A spring that helps a prosthetic knee to straighten needs a housing inside the top of the shin tube. Heights in mm from the shoulder on which the tube ends.
- Above the shoulder: a recess 23 across and 2 high, then an M22 × 1 thread up to 6.8. The piston comes down to 7.5.
- Below: the tube, 26 inside, in the socket's bore of 30.05. The socket's mouth is at -31.7, and all keys come from there with the tube out.
- Spring: 17.8 outside, on a sealed sliding seat 18.35 across and 3.6 thick.
- The seat's underside must move between -24.2 and -18.8, pushed by an M12 × 10 set screw. An M3 × 4 brass-tipped screw locks that one.
- Loads: 120 N from the spring and 12 bar of air above the seat.
- Joint to the socket: airtight, with a 20.5 × 1.5 O-ring.
- 1,000 a year.

I turn it from 6061-T6, because the loads are small. Air on the 18.5 mm bore gives 322 N and the spring 120 N. Air also comes down the thread and presses the O-ring onto the collar with 102 N. Tightening the housing to 10 N·m, at a friction of 0.15, adds a pull of about 2,600 N between thread and collar. The thinnest section, the 1 mm wall under the O-ring, carries all of these: 3,140 / 61 mm² = 51 MPa, where 6061-T6 yields at about 275 MPa.

The bore runs from the top down to a floor at -24.2, which is the seat's lowest stop. Below it, 7.2 mm of M12 thread carries the adjusting screw. The barrel is 22 mm outside. A collar of 24.6 mm lands on the shoulder and still clears the tube by 0.7 mm all round.

The lock screw is the awkward one: square to the axis, its key would strike the socket's wall. Its hole leans 35 degrees toward the mouth, so a key reaches it wherever the thread happens to stop. The foot has a 19 mm hexagon, 5 mm long, for a socket spanner.

The model, in build123d:

```python
"""Spring housing. z is up from the socket's mouth, so the shoulder is at z = 31.7."""

import cmath
import math
from collections import namedtuple
from build123d import *

Eye = namedtuple("Eye", "x z r")  # a circle that an outline wraps round; hollow if r is negative


def toward(p, length, degrees):
    return (p[0] + length * math.cos(math.radians(degrees)), p[1] + length * math.sin(math.radians(degrees)))


LEAD_IN = 0.3  # chamfer at bores and shaft ends
GRUB_D = 3
SPRING_BORE = 18.5
TUBE_SEAT = 31.7
SOCKET_TOP = 38.5
BARREL_THREAD = 22
BARREL_SEAL = (20.5, 1.5)
BARREL_PORT_L = 2
HOUSING_Z, HOUSING_D, HOUSING_COLLAR_D, HOUSING_COLLAR_T, HOUSING_FLOOR, HOUSING_AF, HOUSING_FLAT_L = 0.3, 22, 24.6, 3, 7.5, 19, 5
ASSIST_D = 12
LOCK_Z, LOCK_TILT = 5, 35  # the lock screw points out of the socket's mouth, so a key reaches it however the housing stops
LOCK_PAST = 2  # its thread runs on through that of the assist screw
ASSIST_LOCK_PLACE = Pos(-ASSIST_D / 2, 0, LOCK_Z) * Rot(0, -90 - LOCK_TILT, 0)
ON_FLOOR = (Align.CENTER, Align.CENTER, Align.MIN)


def outline(corners):
    """A face of lines and arcs, anticlockwise: (x, z) is a sharp corner, (x, z, r) a rounded one, an Eye a circle to wrap."""
    spots = [(complex(*c[:2]), c.r if isinstance(c, Eye) else 0) for c in corners]
    ways = [(q - p) / abs(q - p) * cmath.exp(-1j * math.asin((s - r) / abs(q - p))) for (p, r), (q, s) in zip(spots, spots[1:] + spots[:1])]
    bends = []
    for corner, (centre, r), way_in, way_out in zip(corners, spots, ways[-1:] + ways, ways):
        turn = cmath.phase(way_out / way_in)
        if r:
            turn %= math.copysign(math.tau, r)
        elif len(corner) == 3:
            r = math.copysign(corner[2], turn)
            centre += way_in * r * (1j - math.tan(turn / 2))
        bends.append([centre - 1j * way_in * r * cmath.exp(1j * turn * k) for k in (0, 0.5, 1)])
    edges = []
    for bend, following in zip(bends, bends[1:] + bends[:1]):
        start, middle, end, onward = [(p.real, p.imag) for p in (*bend, following[0])]
        if math.dist(start, end) > 1e-6:
            edges.append(Edge.make_three_point_arc(start, middle, end))
        if math.dist(end, onward) > 1e-6:
            edges.append(Edge.make_line(end, onward))
    return Face(Wire(edges))


def round_stock(d, z0, z1, mode=Mode.ADD):
    with Locations((0, 0, z0)):
        Cylinder(d / 2, z1 - z0, align=ON_FLOOR, mode=mode)


def bore(d, z0, z1):
    round_stock(d, z0, z1, Mode.SUBTRACT)


def hexagon(across):
    return outline([toward((0, 0), across / math.sqrt(3), 60 * k) for k in range(6)])


def rims(part, *spots):
    """The circular edges about z at each (diameter, z)."""
    return [e for e in part.edges().filter_by(GeomType.CIRCLE) for d, z in spots if abs(e.radius - d / 2) < 1e-4 and (e.arc_center - Vector(0, 0, z)).length < 1e-4]


def up(z):
    return Pos(0, 0, z)


with BuildPart() as housing:
    round_stock(HOUSING_D, HOUSING_Z, TUBE_SEAT)
    round_stock(HOUSING_COLLAR_D, TUBE_SEAT - HOUSING_COLLAR_T, TUBE_SEAT)
    round_stock(BARREL_SEAL[0], TUBE_SEAT, TUBE_SEAT + BARREL_PORT_L)
    round_stock(BARREL_THREAD, TUBE_SEAT + BARREL_PORT_L, SOCKET_TOP)
    bore(SPRING_BORE, HOUSING_FLOOR, SOCKET_TOP)
    Hole(ASSIST_D / 2)
    chamfer(rims(housing, (BARREL_THREAD, SOCKET_TOP)), 2 * LEAD_IN)
    chamfer(rims(housing, (SPRING_BORE, SOCKET_TOP), (HOUSING_D, HOUSING_Z)), LEAD_IN)
    extrude(Pos(0, 0, HOUSING_Z) * (hexagon(2 * HOUSING_AF) - hexagon(HOUSING_AF)), amount=HOUSING_FLAT_L, dir=(0, 0, 1), mode=Mode.SUBTRACT)  # for a socket spanner
    with Locations(ASSIST_LOCK_PLACE * up(-LOCK_PAST)):
        Cylinder(GRUB_D / 2, HOUSING_D, align=ON_FLOOR, mode=Mode.SUBTRACT)

result = housing.part
```
